Along each finger of a therapy glove, small plastic holders carry a bellows line. They must come off for repair, so each needs a mount that stays on the cloth. At 27 a glove and 20,000 gloves a year, that is 540,000 mounts.

Heights are measured down from the bellows axis. The holder's flat sole is at 7.7 mm and the cloth at 10.7 mm; stitches may draw the mount 0.3 mm into it. Two springy legs hang from the holder. They are 4.6 mm long, measured along the finger, and their inner faces are 12.8 mm apart. Hooks at 9.8 mm reach 0.45 mm inward, and the legs end at 10.6 mm.

When the finger curls, the line tries to lift off: two thrusts of 9 N at 40° to each other give 2 x 9 x sin 20° = 6 N. The sewing room has button machines. Nothing may stand above the sole's level.

Since a button machine will fix it, I treat the mount as a button: two upright 1.6 mm holes, 6 mm apart, through a 1.4 mm floor. The thread lies in a well 9 x 4.2 mm, 1.9 mm below the top, so the holder sits flat over it.

The block is 15 x 7 mm and 3.3 mm high, which fills the space from the sole to the slightly dented cloth. Halfway along, each side is cut back to a waist for the legs, between four corner lugs that stop the holder from sliding or turning.

The waist is 12.6 mm wide at the top and 11.5 mm below 9.7 mm. Each hook catches under that ledge by 0.35 mm. The lift of 6 N bears on 2 x 4.6 x 0.35 = 3.2 mm², about 1.9 MPa, which ABS carries easily. Chamfers of 0.3 mm at the top lead the hooks in.

Parted at the ledges, it comes out of an open-and-shut mould, which matters at this number.

CAD program (build123d, mm):

```python
"""Shoe: the mount under a holder. The origin lies on the bellows axis, at the holder's middle; y points down to the cloth and z along the finger."""

from build123d import *

HOLDER_L = 7
SOLE = 7.7
FOOT_W, LEG_T, LEG_L, LEG_HOOK, LEDGE, SHOE_PLAY = 15, 1.1, 4.6, 0.45, 9.7, 0.1  # the legs hook under a shoe's ledges by 0.35, at 2.5% strain
FOOT_DROP, SHOE_FLOOR, SHOE_WELL, THREAD_HOLE, THREAD_PITCH = 11, 1.4, (9, 4.2), 1.6, 6  # a shoe is sewn on like a button, through upright holes
HEEL_W = 14
HEEL_T = 2
HEEL_HOLES = (6.5, 13)
THREAD_SINK = 0.6
HEEL_FILLET, THREAD_SLOT = 1, 2  # for the longer shoes at the ends of a line, which have a heel; this one has none (heel = 0)
DRAFT = 1
LEAD_IN = 0.3


def shoe_outline(waist):
    """Seen from above: a holder's legs go down its waist, between four lugs."""
    with BuildSketch() as outline:
        RectangleRounded(FOOT_W, HOLDER_L, 0.5)
        with GridLocations(waist + FOOT_W, 0, 2, 1):
            Rectangle(FOOT_W, LEG_L + 2 * SHOE_PLAY, mode=Mode.SUBTRACT)
    return outline.sketch


heel = 0

waist, stitches = FOOT_W - 2 * (LEG_T + SHOE_PLAY), [-along for along in HEEL_HOLES if heel]
with BuildPart() as shoe:
    with BuildSketch(Plane.XZ.offset(-LEDGE)):
        add(shoe_outline(waist))
    extrude(amount=LEDGE - SOLE)
    top = shoe.faces().sort_by(Axis.Y)[0]
    chamfer(top.edges().filter_by(Axis.Z).sort_by(SortBy.LENGTH)[-2:], LEAD_IN)
    with BuildSketch(Plane.XZ.offset(-LEDGE)):
        add(shoe_outline(waist - 2 * (LEG_HOOK + SHOE_PLAY)))
    extrude(amount=LEDGE - FOOT_DROP)
    if heel:
        with BuildSketch(Plane.XZ.offset(-FOOT_DROP)):
            with Locations((0, -HOLDER_L / 2)):
                Rectangle(HEEL_W, heel - HOLDER_L / 2, align=(Align.CENTER, Align.MAX))
            fillet(vertices().group_by(Axis.Y)[0], 3)
        extrude(amount=HEEL_T)
        with BuildSketch(Plane.YZ):  # its root is rounded
            with Locations((FOOT_DROP - HEEL_T - HEEL_FILLET, -HOLDER_L / 2 - HEEL_FILLET)):
                Rectangle(HEEL_FILLET, HEEL_FILLET, align=Align.MIN)
                Circle(HEEL_FILLET, mode=Mode.SUBTRACT)
        extrude(amount=HEEL_W / 2, both=True)
        with BuildSketch(Plane.XZ.offset(HEEL_T - FOOT_DROP)):  # the thread lies sunk, clear of the folds
            with Locations(*[(0, z) for z in stitches]):
                SlotCenterToCenter(THREAD_PITCH, THREAD_SLOT)
        extrude(amount=-THREAD_SINK, mode=Mode.SUBTRACT)
    with BuildSketch(Plane.XZ.offset(SHOE_FLOOR - FOOT_DROP)):
        if heel:
            SlotCenterToCenter(THREAD_PITCH, THREAD_SLOT)
        else:
            RectangleRounded(*SHOE_WELL, 1.5)
    extrude(amount=FOOT_DROP - SOLE, taper=-DRAFT, mode=Mode.SUBTRACT)
    with BuildSketch(Plane.XZ.offset(-FOOT_DROP)):
        with Locations(*[(0, z) for z in (0, *stitches)]), GridLocations(THREAD_PITCH, 0, 2, 1):
            Circle(THREAD_HOLE / 2)
    extrude(amount=HEEL_T, mode=Mode.SUBTRACT)

result = shoe.part
```
